At the back of an underwater vehicle a 5 mm tether must be gripped so that its pull never reaches the hull's seal. The pull is up to 250 N aft. When the vehicle hangs from it, the tether leaves 24 degrees off the clamp's axis.

The clamp mounts on a 4 mm aluminium plate, in a 14.3 mm hole with a round lug of 24 mm diameter. Datum is the plate's front face. A thin M14 × 1 nut, 7 mm high, goes on behind. The tether arrives from ahead and leaves aft through the hole.

A flat keeper, 22 × 29 mm and 3 mm thick, presses the tether in. Its four M3 screws stand 12 mm apart across and 16 mm along, centred 19 mm ahead of the datum. The tether may be squeezed by about a fifth, not more. Sea water; 400 a year.

The pull should press the clamp against its plate, not hang on the nut. So the body, 22 mm across and 34 long, lies ahead of the plate, and its shoulder takes 250 N on 199 mm², about 1.3 MPa. A 13 mm long M14 stud passes the plate and its nut.

Stud, bore and mouth share one axis, so I turn them from 6061 bar, then mill the keeper's bed and its groove and tap four M3 holes; black anodising follows. The bore is 5.2 mm. The bed lies 1.4 mm above its axis, which leaves the tether 4 mm of height: a squeeze of one fifth, to be set by metal and not by the screws' torque. The bore alone would fail at that: under the keeper it leaves 17.5 mm² for a tether of 19.6 mm², and rubber that can't spread keeps the keeper off its bed. So a 6 mm flat end mill widens it there, 3.8 mm deep from the bed, which gives 23 mm² at the same height: room even for a tether that fills the 5.2 mm bore, 21.2 mm². The cutter stops 0.2 mm above the bore's floor, which still sets the height. Its round end leaves the keeper's last millimetre before the collar narrow; from there the rubber can move lengthwise into the groove. At a friction of 0.3 on both sides, 250 N needs about 420 N of squeeze; that grip has to be tested.

Aft, the bore opens as a bell with a radius of 15 mm, three times the tether. It turns through 36 degrees, so a tether 24 degrees off the axis never meets the rim.

CAD program (CadQuery, mm):

```python
"""Tether clamp. The tether leaves it aft through a bell mouth; its shoulder, z = 0, takes the pull into the cross plate."""

import math
import cadquery as cq

TETHER_D = 5
CLAMP_D = 22
CLAMP_L = 34
CLAMP_BORE, CLAMP_GAP, CLAMP_COLLAR, CLAMP_STUD, CLAMP_STUD_L = 5.2, 4, 4, 14, 13  # squeezes the tether by a fifth
BELL_MOUTH_R, BELL_MOUTH_ANGLE, BELL_MOUTH_L = 3 * TETHER_D, 36, 4.2  # the vehicle hangs 24 degrees off the clamp's axis
KEEPER_HOLES = (12, 16)
CLAMP_GROOVE = (6, 3.8)  # width, and depth from the keeper's bed: the squeezed tether spreads in it, and the bore's floor still sets the height


def tan(degrees):
    return math.tan(math.radians(degrees))


def corners(width, height, at=(0, 0)):
    return [(at[0] + i * width / 2, at[1] + j * height / 2) for i in (-1, 1) for j in (-1, 1)]


def profile(*points):
    """Half section of a turned piece from corners (diameter, z); a third number is a chamfer or, if negative, a radius."""
    outline = [(p[0] / 2, p[1]) for p in points]
    half = cq.Sketch().polygon(outline + outline[:1])
    for d, z, size in (p for p in points if len(p) == 3):
        half.reset().vertices(cq.selectors.NearestToPointSelector((d / 2, z, 0)))
        half = half.chamfer(size) if size > 0 else half.fillet(-size)
    return cq.Workplane("XZ").placeSketch(half.reset())


def stud(d, pitch, shoulder, tip, collar=0):
    """A male thread from its shoulder to its tip, with its relief; collar: a plain neck for an O-ring."""
    way, root = math.copysign(1, tip - shoulder), d - round(1.5 * pitch, 1)
    start = shoulder + way * collar
    end = start + way * (1.1 if pitch < 0.75 else 2 if pitch < 1.4 else 2.5)
    return [(d, shoulder), (d, start)][: 2 * bool(collar)] + [(root, start), (root, end), (d, end), (d, tip, round(0.75 * pitch, 1))]


CLAMP_FLAT, KEEPER_AT = CLAMP_GAP - CLAMP_BORE / 2, -(CLAMP_L + CLAMP_COLLAR) / 2
KEEPER_SCREWS = corners(*KEEPER_HOLES, (0, KEEPER_AT))


def tether_clamp_blank():
    mouth = CLAMP_BORE + 2 * BELL_MOUTH_L * tan(BELL_MOUTH_ANGLE)
    return profile(
        (CLAMP_BORE, -CLAMP_L, 1),
        (CLAMP_D, -CLAMP_L, 1),
        (CLAMP_D, 0, 0.3),
        *stud(CLAMP_STUD, 1, 0, CLAMP_STUD_L),
        (mouth, CLAMP_STUD_L, -0.5),
        (CLAMP_BORE, CLAMP_STUD_L - BELL_MOUTH_L, -BELL_MOUTH_R),
    ).revolve(360, (0, 0, 0), (0, 1, 0))


# the keeper's bed
bed = cq.Workplane("XY", origin=(0, CLAMP_FLAT + CLAMP_D / 2, -CLAMP_COLLAR - CLAMP_L)).box(
    CLAMP_D, CLAMP_D, CLAMP_L, centered=(True, True, False)
)
groove = (
    cq.Workplane("XZ", origin=(0, CLAMP_FLAT, -CLAMP_COLLAR - CLAMP_L / 2))
    .slot2D(CLAMP_L, CLAMP_GROOVE[0], 90)  # runs out ahead
    .extrude(CLAMP_GROOVE[1])
)
screws = cq.Workplane("XZ").pushPoints(KEEPER_SCREWS).circle(1.5).extrude(CLAMP_D / 2, both=True)

result = tether_clamp_blank().cut(bed).cut(groove).cut(screws)
```
